An electric screwdriver floats up and down on a small rail, and this part joins that rail to the machine's lift. Datum: x from the bit's axis, z up from the head's foot, y = 0 at the rail's back.

- Lift: flat face at y = 10, from z = 115 up. M5 threads at x = -22 and 33, z = 123 and 141.
- Rail: 12 mm wide, 95 mm long, upright at x = 0, M3 screws at z = 20.5, 45.5, 70.5 and 95.5.
- Spring seat in front: M4 threads at x = 14 and 29, z = 97, screwed from behind.
- Slot sensor in front: M3 screws at x = -18.5 and -10.5, z = 95.
- Load: the bit, 47 mm ahead of the rail's back, pushes up with a net 41 N, or 670 N if the lift drives on until it stalls.
- Room: 81.6 mm wide inside a cover.

300 a year are needed. Any bending shows up as a bit that wanders.

The lift's face and the rail's back are 10 mm apart, so a flat 10 mm plate does the job. It is milled from both sides in 6061 and left bare.

It is 79 mm wide, 1.3 mm clear of the cover on each side, and runs from z = 7 to 150. That backs the whole rail, whose lower end is at z = 10.5, and overlaps the lift by 35 mm.

The plate hangs 108 mm below the lift. The bit's push acts 52 mm ahead of the plate's middle, so the moment is 41 x 52 = 2.1 N m. Taken over the whole free length, the lower end moves 2,130 x 108² / (2 x 69,000 x 6,583) = 0.03 mm and tilts by 2,130 x 108 / (69,000 x 6,583) = 0.0005. The bit's tip, at z = -119, is 126 mm lower still, so it wanders 0.03 + 126 x 0.0005 = 0.09 mm. A stall gives 670 x 52 / 900 = 39 MPa across the row of holes near z = 96.

The M5 heads sink 5.5 mm into the front, and the M4 heads for the spring seat sink into the back. The M3 threads go right through.

The model, in build123d:

```python
"""Driver carrier."""

from functools import cache
from math import radians, tan
from build123d import *

def row(first, pitch, count):
    return [first + k * pitch for k in range(count)]


PITCH = {3: 0.5, 4: 0.7, 5: 0.8, 6: 1, 8: 1.25}
CLEAR = {3: 3.4, 4: 4.5, 5: 5.5, 8: 9}
COUNTERBORE = {3: 6.5, 4: 8, 5: 9.5, 8: 14}
PIN_D = 4
SENSOR_HOLES = [(-4, 7), (4, 7)]
Z_RAIL_X = -22
CARRIER_T, CARRIER_W, CARRIER_H, CARRIER_HOLES = 10, 79, (7, 150), [(x, h) for h in (123, 141) for x in (Z_RAIL_X, 33)]
FLOAT = 10
FLOAT_RAIL_H = 58
FLOAT_RAIL_HOLES = row(-37.5, 25, 4)
NOSE_H = (-81, 81)
VANE_X, VANE_H, FLOAT_TRIP = -14.5, 93, 7  # a pin breaks the float sensor's beam 3 mm before the float bottoms, and keeps it broken to the stop
SEAT_H, SEAT_T, SEAT_HOLES = NOSE_H[1] + FLOAT, 12, (14, 29)


def top(z, points):
    return [Pos(x, y, z) for x, y in points]


def front(y, points):
    return [Pos(x, y, z) * Rot(90, 0, 0) for x, z in points]


def back(y, points):
    return [Pos(x, y, z) * Rot(-90, 0, 0) for x, z in points]


def sunk(spots, depth):
    return [spot * Pos(0, 0, -depth) for spot in spots]


def on(frames, spots):
    """The spots of a piece, on every copy of it."""
    return [frame * spot for frame in frames for spot in spots]


DOWN = (Align.CENTER, Align.CENTER, Align.MAX)
CUT = Mode.SUBTRACT


def drill(spots, d, depth, point=False):
    with Locations(*spots):
        Cylinder(d / 2, depth, align=DOWN, mode=CUT)
    if point:
        with Locations(*sunk(spots, depth)):
            Cone(0, d / 2, d / 2 / tan(radians(59)), align=DOWN, mode=CUT)


def tap(spots, m, depth, blind=False):
    drill(spots, m, depth)
    if blind:
        drill(spots, round(m - PITCH[m] + 0.01, 1), depth + 2.5 * PITCH[m], point=True)


def counterbore(spots, m, depth, sink=None):
    drill(spots, CLEAR[m], depth)
    drill(spots, COUNTERBORE[m], sink or m + 0.5)


FLOAT_SENSOR = Pos(VANE_X, 0, VANE_H + PIN_D / 2 + FLOAT_TRIP) * Rot(90, 0, 180)  # on the driver carrier, its lead upward


@cache
def make_driver_carrier():
    with BuildPart() as part:
        with BuildSketch(Plane.XZ):
            with Locations((0, sum(CARRIER_H) / 2)):
                RectangleRounded(CARRIER_W, CARRIER_H[1] - CARRIER_H[0], 3)
        extrude(amount=-CARRIER_T)
        counterbore(front(0, CARRIER_HOLES), 5, CARRIER_T)
        tap(front(0, [(0, FLOAT_RAIL_H + h) for h in FLOAT_RAIL_HOLES]), 3, CARRIER_T)
        tap(on([FLOAT_SENSOR], top(0, SENSOR_HOLES)), 3, CARRIER_T)
        counterbore(back(CARRIER_T, [(x, SEAT_H + SEAT_T / 2) for x in SEAT_HOLES]), 4, CARRIER_T)
    return part.part


result = make_driver_carrier()
```
